This plate closes a drone's frame and carries its batteries. Datum: craft centre, x left, y aft, mm.

- Below, M3: six arm sockets, holes ±17 across, at radii 126.5 and 147 (0°, 180°) or 174.5 and 195 (60°, 120°, 240°, 300°); standoffs at (±70, ±42), (±27, ±98), (±37, 120).
- Above: packs, 181 x 218, centred at (0, -9), 3.6 kg, on 4 mm foam pads that clear the screw heads and let air through; 20 mm straps round packs and plate at y ±62. Pack stops, M3 at x ±61 and ±79, y 106.5 and -124.5. Antennas at (±124, -48): three M3 on radius 14, one outboard, cable central. Switch leads: 40 x 20 at (0, 120).
- A 100 x 62 controller tray lifts out at the centre.
- Leave 96 wide open before y -134 (camera) and behind 146 (fan).
- It drops through a rim 149 from centre at sides, 197 at corners, notched 45 wide and 3 deeper at arms.

Each arm pushes inward with 355 N. No carbon cutting.

The arms load this plate mostly in its own plane, so a thin flat sheet suits it. I use 2 mm phenolic laminate, drilled and routed; the shop can cut it, and carbon is ruled out. Between the screw holes of a 44 mm ear, 355 N makes about 5 MPa.

The outline runs from ear to ear. Each ear is 44 mm wide, to pass the 45 mm notch, and round lobes of 23 mm radius carry the antennas inside the rim. The central hatch is 112 x 84 mm, which lets the controller's tray out with 6 mm to spare at each end. Strap slots are 25 x 4 mm, at the packs' outer edges. A 46 x 24 mm window passes the switch's leads, and two more windows at the sides save weight and give access.

All M3 holes are 3.4 mm. The hatch costs strength where the packs' weight bends the plate, so the strips beside it need a proof load.

The model, in FreeCAD:

```python
"""Upper plate. Its underside is at z = 0; x and y count from the craft's centre."""

import math
import FreeCAD as App
import Part
from FreeCAD import Vector

ARMS = (0, 60, 120, 180, 240, 300)
SIDE = 154
CORNER = 202
HULL_WALL = 2
RIM_W = 5
UPPER_T = 2
STANDOFFS = [(70, 42), (27, 98)]  # in each quarter
EAR_W, EAR_L, UPPER_EAR_W = 46, 12, 44
HATCH, NOTCH_W, NOTCH_Y = (112, 84), 96, (-134, 146)  # openings of the upper plate: over the flight controller, the camera and the fan
SOCKET_SCREWS = [(u, v) for u in (-27.5, -7) for v in (-17, 17)]
PACK = (90, 218, 44)
PACK_X = 45.5
PACK_Y = -9
STRAP_Y, STRAP_W, STRAP_T = 62, 20, 1
PACK_STOP = (30, 12, 14)
PACK_STOP_X = 70
PACK_STOP_SCREW_X = 9
PACK_PLAY = 0.5
SWITCH_Y = 120
SWITCH_SCREW_X = 37
SWITCH_WINDOW = (46, 24)
GNSS_AT = (124, -48)
GNSS_POST_R = 14
GNSS_LOBE_R = 23
CLEAR = {2.5: 2.9, 3: 3.4, 4: 4.5, 5: 5.5}
LEGS = (0, 180)


def quarters(*points):
    return [(sx * x, sy * y) for x, y in points for sx, sy in ((1, 1), (-1, 1), (-1, -1), (1, -1))]


def placed(x, y, az=0):
    return App.Placement(Vector(x, y, 0), App.Rotation(Vector(0, 0, 1), az))


def root(az):
    """On the hull's outer face, level with the plate's underside, with x outward."""
    return placed(0, 0, az) * placed(SIDE if az % 180 == 0 else CORNER, 0)


def at(place, x=0, y=0):
    p = place.multVec(Vector(x, y, 0))
    return round(p.x, 3), round(p.y, 3)


def polar(radius, *angles):
    return [(radius * math.cos(math.radians(a)), radius * math.sin(math.radians(a))) for a in angles]


def upright_edges(shape):
    return [e for e in shape.Edges if e.BoundBox.ZLength > UPPER_T / 2]


def block(width, length, x, y):
    return Part.makeBox(width, length, UPPER_T, Vector(x - width / 2, y - length / 2, 0))


def window(width, length, radius, x=0, y=0):
    box = block(width, length, x, y)
    return box.makeFillet(radius, upright_edges(box))


def slot(length, width, x, y):
    """A slot along y, with round ends."""
    r = width / 2
    a = length / 2 - r
    p1, p2 = Vector(x + r, y - a, 0), Vector(x + r, y + a, 0)
    p3, p4 = Vector(x - r, y + a, 0), Vector(x - r, y - a, 0)
    edges = [
        Part.LineSegment(p1, p2).toShape(),
        Part.Arc(p2, Vector(x, y + a + r, 0), p3).toShape(),
        Part.LineSegment(p3, p4).toShape(),
        Part.Arc(p4, Vector(x, y - a - r, 0), p1).toShape(),
    ]
    return Part.Face(Part.Wire(edges)).extrude(Vector(0, 0, UPPER_T))


SOCKET_HOLES = [at(root(az), u, v) for az in ARMS for u, v in SOCKET_SCREWS]
GNSS_PLACES = [placed(k * GNSS_AT[0], GNSS_AT[1], az) for k, az in zip((1, -1), LEGS)]
GNSS_TAPS = polar(GNSS_POST_R, 0, 120, 240)
GNSS_SCREWS = [at(place, x, y) for place in GNSS_PLACES for x, y in GNSS_TAPS]
SWITCH_SCREWS = [(k * SWITCH_SCREW_X, SWITCH_Y) for k in (-1, 1)]
STANDOFF_PLACES = quarters(*STANDOFFS) + SWITCH_SCREWS
REAR_STOPS, FRONT_STOPS = ([placed(k * PACK_STOP_X, PACK_Y, az) * placed(0, PACK[1] / 2 + PACK_PLAY) for k in (-1, 1)] for az in (0, 180))
STOP_TAPS = [(k * PACK_STOP_SCREW_X, PACK_STOP[1] / 2) for k in (-1, 1)]
STOP_SCREWS = [at(place, x, y) for place in REAR_STOPS + FRONT_STOPS for x, y in STOP_TAPS]
UPPER_DRILLED = {CLEAR[3]: SOCKET_HOLES + STANDOFF_PLACES + GNSS_SCREWS + STOP_SCREWS}

half = [(-HULL_WALL - 0.5, UPPER_EAR_W / 2), (-RIM_W - 4, UPPER_EAR_W / 2), (-EAR_L - 8, EAR_W / 2 + 5)]
reach = [at(root(az), u, v) for az in ARMS for u, v in [(u, -v) for u, v in half[::-1]] + half]
outline = Part.makePolygon([Vector(x, y, 0) for x, y in reach + reach[:1]])
plate = Part.Face(outline).extrude(Vector(0, 0, UPPER_T))

# notches reach the camera, and lead the fan's air up to the packs and down again to the outlets
plate = plate.cut([block(NOTCH_W, NOTCH_W, 0, y + math.copysign(NOTCH_W / 2, y)) for y in NOTCH_Y])

# each lobe's seam is turned inward, into the plate
lobes = []
for place in GNSS_PLACES:
    lobe = Part.makeCylinder(GNSS_LOBE_R, UPPER_T)
    lobes.append(lobe.transformed((place * placed(0, 0, 180)).toMatrix()))
plate = plate.fuse(lobes).removeSplitter()
plate = plate.makeFillet(3, upright_edges(plate))

# windows for service, for lightness and for the leads, and slots for the straps; the main switch passes its window endwise
openings = [window(*HATCH, 12), window(*SWITCH_WINDOW, 3, 0, SWITCH_Y)]
openings += [window(16, 50, 6, x, 70) for x in (-108, 108)]
openings += [Part.makeCylinder(5, UPPER_T, place.Base) for place in GNSS_PLACES]
openings += [slot(STRAP_W + 5, 4, x, y) for x, y in quarters((PACK_X + PACK[0] / 2 + STRAP_T / 2, STRAP_Y))]
plate = plate.cut(openings)

holes = [Part.makeCylinder(CLEAR[3] / 2, UPPER_T + 2, Vector(x, y, -1)) for x, y in UPPER_DRILLED[CLEAR[3]]]
plate = plate.cut(holes)

result = plate
Part.show(result)
```
